- A cross wall inside the box of a combat robot. It keeps the side walls apart and carries a small radio panel.
- Datum: middle of the bottom edge, on the base. The lid lies 200 mm above.
- Side walls: 332 mm between inner faces, each with an upright housing 2 mm deep and 12.2 mm wide. M6 screws come through them at 40 and 160 mm height, in the middle of the housing.
- Base: M5 screws come up 80 mm either side of the middle.
- Radio panel: M4 screws at 193 mm height, 70 mm either side, and at 124 mm on the centreline.
- Power and signal leads pass through on both sides, between 90 and 147 mm from the middle and from 40 to 180 mm height.
- Load: 2.5 kN pushed across from one side wall to the other.
- Weight is tight. One a year.

The housings and the edge screws call for a plate 12 mm thick. Most of its middle does nothing, so it becomes a frame, laser cut from 6061-T6 with the holes drilled and tapped afterwards.

The plate is 336 mm wide and enters each housing by 2 mm. The housings then take the shear, and the screws only hold the joint shut. A housing leaves 0.2 mm of play on the thickness, but rolled 12 mm plate may be up to 0.5 mm over. Measure it first, and if it is too thick, skim the outer 3 mm at each side to 12 mm.

Two windows of 145 x 172 mm open the area where the leads pass. They have 20 mm corner radii, which stiffen the frame against racking. What remains is a 14 mm rim at top and bottom, 16 mm at the sides and a 14 mm post in the middle. The post and the top rim carry the three panel screws.

A 2.5 kN push is shared by the top and bottom rims: 2,500 / (2 x 14 x 12) = 7 MPa. The sides work harder, since they carry the push to the rims in bending. Spread along the 172 mm beside a window, with the ends taken as free to turn, it gives 2,500 x 172 / 8 = 53,750 N mm. The section modulus is 12 x 16² / 6 = 512 mm³, so the stress is 105 MPa, and about the same at the M6 holes. 6061-T6 yields at about 240 MPa, so the sides hold. The rims are kept this wide to hold the threads. The M6 and M5 holes are tapped right through into the windows.

CAD program (CadQuery, mm):

```python
"""Bulkhead, lying flat. y = 0 lies 93 mm above the middle of its bottom edge."""

import cadquery as cq

HALF_W = 178
WALL_LOW, WALL_TOP = -93, 107
WALL_T = 12
RIM = 20
BULKHEAD_T = 12
BULKHEAD_RIM = 14
BULKHEAD_SIDE_Z, BULKHEAD_FOOT_Y = (-53, 67), 80
GROOVE = 2
IN_W = HALF_W - WALL_T
GROOVE_Y = IN_W + GROOVE
PANEL_SCREWS = ((-70, 100), (70, 100), (0, 31))
SIDES = (-1, 1)


def bulkhead_holes():
    """Lying flat: x across the robot, y up."""
    holes = cq.Workplane("XY").pushPoints(PANEL_SCREWS).circle(4 / 2).extrude(BULKHEAD_T)
    for s in SIDES:
        holes = holes.add(
            cq.Workplane("YZ", origin=(s * GROOVE_Y, 0, BULKHEAD_T / 2))
            .pushPoints([(z, 0) for z in BULKHEAD_SIDE_Z])
            .circle(6 / 2)
            .extrude(-s * (BULKHEAD_RIM + GROOVE))
        )
    feet = (
        cq.Workplane("XZ", origin=(0, WALL_LOW, BULKHEAD_T / 2))
        .pushPoints([(s * BULKHEAD_FOOT_Y, 0) for s in SIDES])
        .circle(5 / 2)
        .extrude(-BULKHEAD_RIM)
    )
    return holes.add(feet).combine()


height, window = WALL_TOP - WALL_LOW, IN_W - 1.5 * BULKHEAD_RIM
middle = (0, WALL_LOW + height / 2, 0)

windows = (
    cq.Workplane("XY", origin=middle)
    .rarray(window + BULKHEAD_RIM, 1, 2, 1)
    .rect(window, height - 2 * BULKHEAD_RIM)
    .extrude(BULKHEAD_T)
    .edges("|Z")
    .fillet(RIM)
)

result = (
    cq.Workplane("XY", origin=middle)
    .rect(2 * GROOVE_Y, height)
    .extrude(BULKHEAD_T)
    .cut(windows)
    .cut(bulkhead_holes())
)
```
